In a 4-inch valve a ball of about 6 kg turns a quarter turn on two trunnions. Between each flat cheek of the ball and the plate that holds its bearing, something must keep steel from rubbing on steel.

- Ball cheek: flat, 58.0 mm from the ball centre, 104 mm across.
- Trunnion through the middle: 49.9 mm diameter.
- Bearing plate: inner face at 59.7 mm, 75.9 mm across its narrow way, with a 50 × 55 mm bush flush in it.
- The ball may float at most 0.5 mm in total between the two plates.
- Load: only the ball's weight, and only if the valve is laid with its shaft upright.
- Always wet with process liquid, up to 38 °C; no lubrication.
- Two per valve: 800 a year.

This is a plain washer of PTFE, which runs dry and does not mind the liquid. It is cut from 1.5 mm sheet. In a 1.7 mm gap that leaves 0.2 mm on each side, 0.4 mm of float in all, so the ball is never pinched.

The 51 mm bore clears the trunnion by 0.55 mm all round. The outside is 68 mm: wide enough to lie on the plate beyond the 55 mm bush, and still about 4 mm inside the plate's narrow edges. On 1,589 mm² the ball's 60 N is only 0.04 MPa, so creep is no concern.

CAD program (CadQuery, mm):

```python
"""Bearing spacer. z = 0 is its face on the ball's cheek, 58 mm from the ball centre."""

import cadquery as cq

TRUNNION_D = 50
SHEET_T, SPACER_D = 1.5, 68  # washers cut from sheet

bore = TRUNNION_D + 1

result = cq.Workplane("XY").circle(SPACER_D / 2).circle(bore / 2).extrude(SHEET_T)
```
